The drive wheel of a small factory vehicle must not load its gearbox, so its hub runs in bearings of its own. This part holds them.

Measure from the gearbox's face. The 12 mm swing arm lies on that face; its 50 mm bore is free from 3 mm on. The gearbox has four M5 threads on a 70 mm circle, reached through holes in the arm. Two bearings, 47 mm outside and 12 mm wide, sit at 12 to 24 and 25.85 to 37.85 mm, parted by a standard 47 x 1.75 mm bore circlip. A 47 x 7 mm shaft seal ends at 48 mm. The hub's flange turns at 50 mm. The hollow wheel surrounds all this from 22 mm on, 110 mm inside.

The tyre presses with up to 1,000 N, 47 mm from the gearbox's face. Expect floor dust. 300 a year.

Everything here depends on one axis, so the part is turned, and the spigot, flange face and whole bore are cut in one chucking. The material is C45 bar, blackened.

The bearings and the seal share one outside diameter. I therefore run a single 46.99 mm bore from end to end, broken only by the circlip's groove, 49.5 mm across and 1.85 mm wide. One bearing can enter from each side.

A 49.96 mm spigot, 5 mm long, centres the housing in the arm. The flange is 84 mm across and 8 mm thick, with four 5.5 mm holes on the 70 mm circle. It ends at 20 mm, before the wheel begins.

The body is 58 mm across. The wheel load lies outside both bearings, so the outer one carries 1,000 x 29 / 13.85 = 2,090 N. The 5.5 mm wall, or 4.25 mm at the groove, keeps the seats round under that. The end at 48 mm leaves 2 mm to the turning flange.

The part in FreeCAD (millimetres):

```python
"""Bearing housing."""

import math
import FreeCAD as App
import Part
from FreeCAD import Vector

CLEAR = {3: 3.4, 4: 4.5, 5: 5.5, 6: 6.6, 8: 9, 10: 11}  # clearance holes by thread
LEAD_IN, SEAT_FIT = 0.5, 0.01  # chamfers; how tight a bearing's outer ring sits. Both bearings are sealed, with C3 play
ARM_T = 12
FLANGE_SPIGOT = 50
FLANGE_PCD = 70
HOUSING_FROM, HOUSING_TO, HOUSING_D, HOUSING_FLANGE_D, HOUSING_FLANGE_T = 7, 48, 58, 84, 8
HUB_BEARING, BORE_CLIP = (25, 47, 12), (49.5, 1.85)  # 6005; DIN 472 groove between the two bearings
HUB_BEARING_AT = (ARM_T, ARM_T + HUB_BEARING[2] + BORE_CLIP[1])


def turned(*points):
    """Half section (radius, z) of a round piece."""
    corners = [Vector(r, 0, z) for r, z in points]
    return Part.Face(Part.makePolygon(corners + corners[:1]))


def ring_of(pcd, count, start=45):
    return [(pcd / 2 * math.cos(math.radians(start + k * 360 / count)), pcd / 2 * math.sin(math.radians(start + k * 360 / count))) for k in range(count)]


SPIGOT_D = FLANGE_SPIGOT - 0.04

seat, c, flange_top = (HUB_BEARING[1] - SEAT_FIT) / 2, LEAD_IN, ARM_T + HOUSING_FLANGE_T
groove = HUB_BEARING_AT[0] + HUB_BEARING[2], HUB_BEARING_AT[1]
section = turned((seat + c, HOUSING_FROM), (SPIGOT_D / 2 - c, HOUSING_FROM), (SPIGOT_D / 2, HOUSING_FROM + c), (SPIGOT_D / 2, ARM_T),
                 (HOUSING_FLANGE_D / 2, ARM_T), (HOUSING_FLANGE_D / 2, flange_top), (HOUSING_D / 2, flange_top),
                 (HOUSING_D / 2, HOUSING_TO - c), (HOUSING_D / 2 - c, HOUSING_TO), (seat + c, HOUSING_TO), (seat, HOUSING_TO - c),
                 (seat, groove[1]), (BORE_CLIP[0] / 2, groove[1]), (BORE_CLIP[0] / 2, groove[0]), (seat, groove[0]),
                 (seat, HOUSING_FROM + c))
housing = section.revolve(Vector(0, 0, 0), Vector(0, 0, 1), 360)
holes = [Part.makeCylinder(CLEAR[5] / 2, HOUSING_TO - HOUSING_FROM, Vector(x, y, HOUSING_FROM)) for x, y in ring_of(FLANGE_PCD, 4)]
housing = housing.cut(holes)

result = housing
Part.show(result)
```
